A toy robot kicks a light ball, 49 mm across, and this is its lower half, needed 100,000 times a year. The upper half ends at the equator in a flat rim, from radius 24.5 to 23.5 mm, and its bore narrows to 23.4 mm over the first 1.5 mm; it carries the seam lines of a football with a pentagon on the pole, which must run on across the joint. The whole ball should stay under 10 g, gets up to 17 mJ from the kicker, and must stay closed when children throw it, so that no piece comes loose.

Ten grams for a sphere of this size allows a wall of about 1 mm. An ABS moulding gives that and welds well by ultrasound to a half of the same plastic.

The joint is stepped. A lip 1.2 mm high and 0.95 mm thick stands inside the upper half, with 0.07 to 0.08 mm of play, and centres the two halves while the rims are welded. Two plain flats would leave the ultrasound no ridge to melt first, so the weld would be patchy and a thrown ball could open. This half's rim therefore has a pointed ridge all round, 0.3 mm high and 0.6 mm wide at its foot, at radius 23.9 mm; it melts to a film of about 0.09 mm across the 1 mm rim. The lip has to stand inside a 1 mm wall, so the shell thickens toward the equator. Its inner face runs straight there, with a slight lean, and the core draws out freely.

Seam grooves 0.22 mm deep follow the pattern of the other half, so the halves must be welded in register. Finer ring lines, 0.12 mm deep, lie in the hexagons. Both are shallow enough to leave most of the wall. Near the equator, though, they are undercuts of up to 0.2 mm to a cavity that opens along the pole's axis. The mould therefore draws its core out first, while the grooves hold the half in the cavity; the half can then give inward as air at the pole pushes it out, by 0.2 / 24.5 = 0.8%, which ABS stands. The gate is at the rim.

CAD program (CadQuery, mm):

```python
"""Ball bottom, drawn upside down: the equator lies at z = 0, the pole points to +Z and the lip to -Z."""

import math
from itertools import combinations, permutations
import cadquery as cq

BALL_R = 24.5
BALL_RING = 16
BALL_WALL = 1
WELD_RIDGE = (23.9, 0.3, 0.3)  # on the rim, melted by the ultrasound: radius, half width at its foot, height


def polar(radius, degrees, about=(0, 0)):
    return (about[0] + radius * math.cos(math.radians(degrees)), about[1] + radius * math.sin(math.radians(degrees)))


def turned(profile, at):
    """A body of revolution from (radius, height) corners."""
    body = cq.Workplane("XZ").polyline(profile).close().revolve(360, (0, 0), (0, 1))
    return body.val().moved(cq.Location(at))


SIDES = (1, -1)


def ball_pentagons():
    """Their middles, as unit vectors; one lies on each pole."""
    return [cq.Vector(0, 0, way) for way in SIDES] + [
        cq.Vector(*polar(2, 36 * k), (-1) ** k).normalized() for k in range(10)
    ]


def ball_seams():
    """The 90 seams of a football, as pairs of unit vectors."""
    points = [(a * 2 + b).normalized() for a, b in permutations(ball_pentagons(), 2) if (a - b).Length < 1.1]
    return [(a, b) for a, b in combinations(points, 2) if (a - b).Length < 0.41]


def ball_rings():
    """A fine ring line in each hexagon that reaches above z = 0, into the half drawn here."""
    middles = [a + b + c for a, b, c in combinations(ball_pentagons(), 3) if (a + b + c).Length > 2.3]
    section = [polar(BALL_R - 0.12, 90 - BALL_RING), *(polar(BALL_R + 0.12, 90 - BALL_RING + way) for way in SIDES)]
    return [turned(section, cq.Plane((0, 0, 0), normal=middle)) for middle in middles if middle.z > -1]


def ball_half(rim):
    """rim: the corners of the stepped joint, from the outside in."""
    inner = BALL_R - BALL_WALL
    half = (
        cq.Workplane("XZ")
        .moveTo(0, BALL_R)
        .threePointArc(polar(BALL_R, 45), (BALL_R, 0))
        .polyline([*rim, polar(inner, 19)], includeCurrent=True)
        .threePointArc(polar(inner, 45), (0, inner))
        .close()
        .revolve(360, (0, 0), (0, 1))
    )
    grooves = []
    for a, b in ball_seams():
        if max(a.z, b.z) > 0:
            way = a.cross(b)
            groove = (
                cq.Workplane(cq.Plane((0, 0, 0), xDir=a, normal=a.cross(way)))
                .polyline([(BALL_R - 0.22, 0), (BALL_R + 0.2, 0.6), (BALL_R + 0.2, -0.6)])
                .close()
                .revolve(math.degrees(a.getAngle(b)) - 1.9, (0, 0), (0, 1))
                .rotate((0, 0, 0), way.normalized().toTuple(), 0.95)
            )
            grooves.append(groove.val())
    return half.cut(cq.Compound.makeCompound(grooves + ball_rings()))


inner = BALL_R - BALL_WALL

crest, foot, high = WELD_RIDGE
ridge = [(crest + foot, 0), (crest, -high), (crest - foot, 0)]

result = ball_half([*ridge, (inner - 0.08, 0), (inner - 0.15, -1.2), (inner - 1.1, -1.2)])
```
